Two bare cables end on a contactor's copper bar, one on each face. This part floats round the bar, so that one screw in front grips both.

Positions are from the bar's rear face, forward positive:
- Bar: 16 mm wide, 0 to 5 mm.
- Clear openings, screw backed off: 16 x 16 mm in front, 16 x 10.5 mm behind.
- Steel screw M10 x 1.5, on the bar's centre line. Its 16 mm round saddle then ends at 24.3 mm.
- Plastic cell: -21.7 to 63.3 mm; 20.8 mm deep along the cable; 22.4 mm wide at its mouth, drafted 0.5° a side.
- With no rear cable, the part moves forward to the bar. At most 4 mm of the rear entry, which reaches back to -14 mm, may then stay open.
- Load: 7.7 kN from 12 N m (friction 0.15).
- Mass: 35 g at most.
- 180,000 a year.

A closed frame takes the screw's force as tension in two walls. In this shape it takes 10.7 cm³, 84 g in steel but 29 g in aluminium, so I die cast it in A380 and tin it.

The die parts at mid-length, where the window is narrowest: 16.6 x 35.6 mm. From there it opens at 3° and the outside narrows at 1.5°, so the walls thin from 2.6 to 1.8 mm. Together they have 88 mm², and 7,700 / 88 = 88 MPa. Bending adds to this at the corners, which I expect to reach about the 160 MPa yield: the weak spot, to be tested.

An 18 mm boss on the 8 mm yoke lengthens the M10 thread to 15 mm, because aluminium threads are weaker than the steel screw. Without draft, the boss's flat front face would drag in the die, so it too falls away at 1.5° from mid-length, 0.24 mm to each edge.

The back is 10.5 mm deep, so that a cage drawn up to the bar leaves only about 3.6 mm of the rear entry open. Pockets from both ends keep it from being one thick lump.

CAD program (build123d, mm):

```python
"""Clamp cage. Floating double box clamp to IEC 60947-1, for stranded cables to 120 and 50 mm2; its deep back masks the entry behind it.

z runs forward, with the bar's rear face at z = 64; y runs along the cable from the cage's mid-length.
"""

from build123d import *

DRAFT = 0.5
PLAY = 0.3
SIDES = (1, -1)
CAGE_W, CAGE_L, CAGE_T, CAGE_R, CAGE_BACK, CAGE_GUARD, CAGE_DRAFT = 16.6, 20, 2.6, 0.8, 53, 10.5, (1.5, 3)  # outside, inside
CAGE_YOKE, CAGE_BOSS_D, CAGE_THREAD, CAGE_POCKET, CAGE_POCKET_Z, CAGE_WEB = 8, 18, 15, (11, 3), 47, 3
SADDLE_T = 3
SADDLE_Z = 85.3
CLAMP_D = 10
MIDDLE = [(0, 0)]
UPWARD = Plane((0, 0, 0), x_dir=(-1, 0, 0), z_dir=(0, 1, 0))
CLAMP_Z = SADDLE_Z + SADDLE_T
CAGE_FRONT = CLAMP_Z + PLAY


def pad(size, places, start, end, radius=0, plane=Plane.XY, draft=DRAFT, mode=Mode.ADD):
    """Rectangles (w, h) or circles (d), sketched at start and extruded to end; they narrow by the draft."""
    with BuildSketch() as outline:
        if not isinstance(size, tuple):
            Circle(size / 2)
        elif radius:
            RectangleRounded(*size, radius)
        else:
            Rectangle(*size)
    feature = extrude(outline.sketch, abs(end - start), taper=draft, mode=Mode.PRIVATE)
    way = Rot(0 if end > start else 180, 0, 0)
    add([plane.location * Pos(u, v, start) * way * feature for u, v in places], mode=mode)


def pocket(*sizes, **options):
    pad(*sizes, **options, mode=Mode.SUBTRACT)


tapped = True

back, front = CAGE_BACK - CAGE_GUARD, CAGE_FRONT + CAGE_YOKE
outside, inside = CAGE_DRAFT
with BuildPart() as cage:
    for side in SIDES:
        end = side * CAGE_L / 2
        pad((CAGE_W + 2 * CAGE_T, front - back), [(0, (front + back) / 2)], 0, end, 2 * CAGE_R, UPWARD, outside)
        pocket((CAGE_W, CAGE_FRONT - CAGE_BACK), [(0, (CAGE_FRONT + CAGE_BACK) / 2)], 0, end, CAGE_R, UPWARD, -inside)
        pocket(CAGE_POCKET, [(0, CAGE_POCKET_Z)], side * CAGE_WEB / 2, end, CAGE_R, UPWARD, -inside)
    floors = cage.faces().filter_by(Axis.Y).filter_by_position(Axis.Y, -CAGE_WEB, CAGE_WEB)
    fillet(floors.edges(), 0.6)
    pad(CAGE_BOSS_D, MIDDLE, front - 1, CAGE_FRONT + CAGE_THREAD, draft=0)
    for side in SIDES:  # the boss's front face has the outside's draft, from mid-length
        pocket((CAGE_BOSS_D + 2, 2), [(0, CAGE_FRONT + CAGE_THREAD + 1)], 0, side * CAGE_L / 2, plane=UPWARD, draft=-outside)
    if tapped:
        pocket(CLAMP_D, MIDDLE, CAGE_FRONT, CAGE_FRONT + CAGE_THREAD, draft=0)

result = cage.part
```
